This part caps a robot's tower, over its upper drawer, and carries a tilting head. It sits 925 mm up, so weight counts against stability.

Datum: tower axis at its underside, front −y, millimetres.

- Four uprights, M5 in their ends, at (±164,±100).
- Head stand: M5 at (±54,−89) and (±54,−45). A guest's lean brings 58 N m rearward and 160 N down.
- Actuator anchor: M5 at (31.5,114) and (31.5,134), pulled forward with 420 N.
- Collar spacers: M4 at (±120,−114) and (±120,96).
- Rear shell: M4 threads at (±100,186), 22 below datum, facing rearward.
- Brake-release control, 70 wide: M4 at (±22,186), 65 below datum, screwed from the front.
- A 13 mm drain hose passes at (163,−128), in a rubber grommet for an 18 mm hole.
- Cables up to 5 mm thick rise past the plate at x = ±161, y = 118 to 136, and 2.5 mm speaker leads at (±188,14).
- Drips from above must not run into the drawer, which is 294 wide and opens forward.
- 1,000 a year.

High up, aluminium saves about two thirds of steel's weight, so I use 4 mm sheet, laser-cut and folded.

The lean's 58 N m enters 33 mm behind the front uprights, on a span of 200 mm. The plate then carries up to 58 × 167 / 200 = 48 N m. Over its 354 mm width, less two holes, that is about 53 MPa. The stand is narrower, so the stress beside it is higher and should be tested.

The plate narrows to the rear in steps, from 354 to 300 to 244 mm. It is wide where uprights and hose need it. Its front edge is folded up into a lip 300 mm wide and 14 mm high, which stops drips from running over the drawer and stiffens the sheet near the stand.

At the rear, two tabs fold down and carry clinch nuts for the shell, because threads cut in thin aluminium wear. A longer tab between them holds the brake-release control.

CAD program (build123d, mm):

```python
"""Top plate."""

import math
from build123d import *

COLLAR_POSTS = [(x, y, length) for x in (-120, 120) for y, length in ((-114, 50), (96, 90))]  # x, y, length of the spacer
DRAIN_AT = (163, -128)
HOSE_HOLE = 18
HEAD_CENTRE = (0, -20, 1106)
HEAD_RAISED = 30
PIVOT_IN_HEAD, LEVER, LEVER_LEAN = (-70, -27.5), 100, 15  # this lever turns the actuator's 40 mm into the whole tilt
YOKE_T = 3
YOKE_HALF = 56
FREEWHEEL_Z = 860
FREEWHEEL_SIZE = (70, 56, 28)
FREEWHEEL_HOLES = [(-22, 0), (22, 0)]
TAB_Y = 196
TAB_W = 24
BODY_TABS = [(55, TAB_Y, 358), (100, 186, 903)]  # x, y, z of the rear shell's screws
UPRIGHT_AT = [(x, y) for y in (-100, 100) for x in (-164, 164)]
TOP_Z, TOP_T, TOP_Y, ROOF_W, ROOF_BACK, ROOF_LIP = 925, 4, (-142, 112), 300, 160, 14  # the top plate roofs the upper drawer, and its lip keeps drips out of it
STAND_BOLTS = [(x, y) for x in (-54, 54) for y in (-22, 22)]
ACTUATOR_LENGTH = 165
ANCHOR_BOLTS = [(-26, -10), (-26, 10)]
CLEAR = {3: 3.4, 4: 4.5, 5: 5.5, 6: 6.6, 8: 9}
CLINCH = {4: (5.4, 7.9)}  # shank, body
X, Y, Z = Vector(1, 0, 0), Vector(0, 1, 0), Vector(0, 0, 1)
HEAD = Location(HEAD_CENTRE, (HEAD_RAISED, 0, 0))
PIVOT = (HEAD * Pos(0, *PIVOT_IN_HEAD)).position
LEVER_X = YOKE_HALF + YOKE_T / 2
LEVER_PIN = PIVOT + Vector(LEVER_X, LEVER * math.sin(math.radians(LEVER_LEAN)), -LEVER * math.cos(math.radians(LEVER_LEAN)))
ANCHOR_PIN = LEVER_PIN + Y * ACTUATOR_LENGTH


def facing(point, way):
    """The place at point whose z axis points along way."""
    way = Vector(way)
    return Plane(point, x_dir=Y if abs(way.X) > 0.999 else (X - way * way.dot(X)), z_dir=way).location


def rod(point, way, d, length, draft=0):
    """A round pin or boss from point along way, growing by its draft."""
    plane = Plane(facing(point, way))
    if not draft:
        return Solid.make_cylinder(d / 2, length, plane)
    return Solid.make_cone(d / 2, d / 2 + length * math.tan(math.radians(draft)), length, plane)


def flange(root, out, up, width, height, t, r=0):
    """A right-angle bend of inside radius t, and its leg. root: the middle of the sheet's edge on the inside of the bend; height counts from there."""
    out, up = Vector(out), Vector(up)
    with BuildPart() as leg:
        with BuildSketch(Plane(root, x_dir=out, z_dir=out.cross(up))):
            with Locations((0, t)):
                Circle(2 * t)
                Circle(t, mode=Mode.SUBTRACT)
                Rectangle(2 * t, 2 * t, align=(Align.MIN, Align.MAX), mode=Mode.INTERSECT)
        extrude(amount=width / 2, both=True)
        if height > t:
            with BuildSketch(Plane(Vector(root) + (out + up) * t, x_dir=up.cross(out), z_dir=out)) as face:
                Rectangle(width, height - t, align=(Align.CENTER, Align.MIN))
                if r:
                    fillet(face.vertices().group_by(Axis.Y)[-1], r)
            extrude(amount=t)
    return leg.part


def body_screw_points():
    return [(side * x, y, z) for x, y, z in BODY_TABS for side in (-1, 1)]


def holes(d, points):
    """Round holes in the open sketch."""
    with Locations(*points):
        Circle(d / 2, mode=Mode.SUBTRACT)


STAND_HOLES = [(x, PIVOT.Y + y) for x, y in STAND_BOLTS]
ANCHOR_HOLES = [(LEVER_X + x, ANCHOR_PIN.Y + y) for x, y in ANCHOR_BOLTS]


def shell_tab(part_z, t, x, y, z, d):
    """A tab of a plate that lies at part_z, with a hole of diameter d at (x, y, z) in its outer face."""
    out, up = Y * math.copysign(1, y), Z * math.copysign(1, z - part_z)
    root = Vector(x, y, t * (up.Z > 0)) - out * 2 * t
    with BuildPart() as tab:
        add(flange(root, out, up, TAB_W, abs(z - part_z - root.Z) + 11, t, 4))
        add(rod((x, y, z - part_z), -out, d, t), mode=Mode.SUBTRACT)
    return tab.part


t, (front, back), edge = TOP_T, TOP_Y, BODY_TABS[1][1] - 2 * TOP_T
with BuildPart() as plate:
    with BuildSketch():
        with Locations((0, front)):
            for width, end in ((354, back), (ROOF_W, ROOF_BACK), (244, edge)):
                RectangleRounded(width, end - front, 6, align=(Align.CENTER, Align.MIN))
        holes(CLEAR[5], UPRIGHT_AT + STAND_HOLES + ANCHOR_HOLES)
        holes(CLEAR[4], [p[:2] for p in COLLAR_POSTS])
        holes(HOSE_HOLE, [DRAIN_AT])
    extrude(amount=t)
    add([shell_tab(TOP_Z, t, *p, CLINCH[4][0]) for p in body_screw_points()[2:]])
    add(flange((0, front, t), -Y, Z, ROOF_W, ROOF_LIP, t, 3))
    # The tab for the brake-release control
    add(flange((0, edge, 0), Y, -Z, FREEWHEEL_SIZE[0], TOP_Z - FREEWHEEL_Z + 12, t, 4))
    add([rod((x, edge + t, FREEWHEEL_Z - TOP_Z), Y, CLEAR[4], t) for x, _ in FREEWHEEL_HOLES], mode=Mode.SUBTRACT)

result = plate.part
```
